At each end of a gantry's track, a striker reaches out from a stop post to meet the bridge's buffer. Your piece joins striker to post.

The striker is a 100 × 100 × 5 square tube, welded on. The post is a 120 × 120 × 8 square tube. Take the striker's axis as datum: it meets the post's face at mid-width, 300 mm above the post's foot and 100 mm below its top. Nothing may stand out beyond the post's sides or top.

When the bridge overruns, the buffer pushes with up to 26 kN along the axis. In normal use there is only the striker's own weight. The striker hangs over the last rail, so fitters must be able to take it off with hand tools.

Four per robot, 48 a year; painted, in a dusty hall.

In a crash this plate is squeezed between two tubes, and its fasteners only hold the striker up. That allows a plain 10 mm S235 plate, laser-cut with its holes drilled.

It is 120 × 180 mm with 10 mm corners: as wide as the post, and 10 mm short of its top. The striker's side walls stand 47.5 mm from the axis and the post's 56 mm, so the push in the side walls steps sideways by only 8.5 mm on its way into the post. The plate spreads the rest over the post's face.

Four 9 mm holes for M8 screws lie at ±25 mm across and ±75 mm up and down. They are above and below the striker, 25 mm from its walls, where a hex key reaches them. At ±25 mm they also stay on the flat of the post, whose 8 mm wall takes the threads.

The model, in CadQuery:

```python
"""Striker flange."""

import cadquery as cq

CLEAR = {4: 4.5, 5: 5.5, 6: 6.6, 8: 9, 10: 11, 12: 13.5, 16: 17.5, 20: 22, 24: 28}
THIN_PLATE = 10
STRIKER_FLANGE = (120, 180)
STRIKER_SCREWS = [(x, y) for x in (-25, 25) for y in (-75, 75)]

result = (
    cq.Workplane("XY")
    .rect(*STRIKER_FLANGE)
    .extrude(THIN_PLATE)
    .edges("|Z")
    .fillet(10)
    .faces(">Z")
    .workplane(origin=(0, 0, THIN_PLATE))
    .pushPoints(STRIKER_SCREWS)
    .hole(CLEAR[8])
)
```
